A drone's rotor turns on this spindle at up to 6,000 rpm. It runs in two oil-soaked bronze bushes of 2 mm bore, each 2.5 mm long. Heights count from the underside of the lower bush, and the upper one ends at 11 mm. The spindle goes in from below. It must hold the rotor down against 0.55 N of lift, through a nylon washer 0.3 mm thick and 5 mm across under the lower bush, with 0.3 mm of end play. Above the upper bush, an acetal gear wheel is pressed on; its bore is 1.61 mm up to a height of 17.9 mm and narrows beyond. At the wheel's foot, at 11 mm, a countersink 2.07 mm wide and 0.6 mm deep leads into the bore. The wheel must neither slip at 7 mN·m nor creep off. The gears push sideways with 0.9 N, 3.65 mm above the upper bush's middle. 400,000 spindles are needed a year.

Everything above the journal has to pass up through the bushes, so the end that grips the wheel must be thinner than 2 mm. The journal is 1.97 mm thick and 11.6 mm long. Above it, the shaft steps down to a knurl of 1.7 mm.

The knurl is 0.09 mm larger than the acetal's bore and carries 0.007 / 0.00085 = 8 N round its surface. A groove of 1.45 mm, 0.8 mm long, lets the plastic close in again and locks the wheel against the lift.

A head 3.6 mm across and 0.8 mm thick bears on the washer. Heading it from wire wastes hardly any steel, unlike turning the whole shaft down from head size, and suits this volume. The knurl and groove are rolled.

Stainless 420 can be hardened and resists rust in damp air. Only the journal is ground, because only it runs in the bushes.

CAD program (OpenSCAD, mm):

```openscad
// Rotor shaft, head down.
//
// z = 0 is the head's bearing face, 0.6 mm below the underside of the lower bush when the rotor is at rest.
// TOWER_Z (the outer ends of the two bushes) and SHAFT_Z (this shaft's z = 0) are heights in the whole drone.

$fn = 96;

BUSH_BORE = 2;
TOWER_Z = [19.5, 30.5];
SHAFT_D = BUSH_BORE - 0.03;
SHAFT_L = 18.5;
SHAFT_POINT = 0.3;
SHAFT_HEAD = [3.6, 0.8];
HEAD_FILLET = 0.2;
WASHER = [2.2, 5, 0.3];
END_PLAY = 0.3;
SHAFT_Z = TOWER_Z[0] - END_PLAY - WASHER[2];
KNURL_D = 1.7;
JOURNAL_L = TOWER_Z[1] - SHAFT_Z;
SHAFT_STEP = 0.3;
LOCK_GROOVE_D = 1.45;
LOCK_GROOVE = [15, 15.8];  // the wheel's bore closes again in this groove, and locks on its edge

module head_profile() {
    r = SHAFT_HEAD[0] / 2 - HEAD_FILLET;
    hull() {
        translate([0, -SHAFT_HEAD[1]])
            square([r, SHAFT_HEAD[1]]);
        for (z = [-SHAFT_HEAD[1] + HEAD_FILLET, -HEAD_FILLET])
            translate([r, z])
                circle(HEAD_FILLET);
    }
}

module pin_profile() {
    polygon([
        [0, -SHAFT_HEAD[1] / 2],
        [SHAFT_D / 2, -SHAFT_HEAD[1] / 2],
        [SHAFT_D / 2, JOURNAL_L],
        [KNURL_D / 2, JOURNAL_L + SHAFT_STEP],
        [KNURL_D / 2, LOCK_GROOVE[0]],  // knurled for the wheel
        [LOCK_GROOVE_D / 2, LOCK_GROOVE[0]],
        [LOCK_GROOVE_D / 2, LOCK_GROOVE[1]],
        [KNURL_D / 2, LOCK_GROOVE[1]],
        [KNURL_D / 2, SHAFT_L - SHAFT_POINT],
        [KNURL_D / 2 - SHAFT_POINT, SHAFT_L],
        [0, SHAFT_L]
    ]);
}

rotate_extrude()
    union() {
        head_profile();
        pin_profile();
    }
```
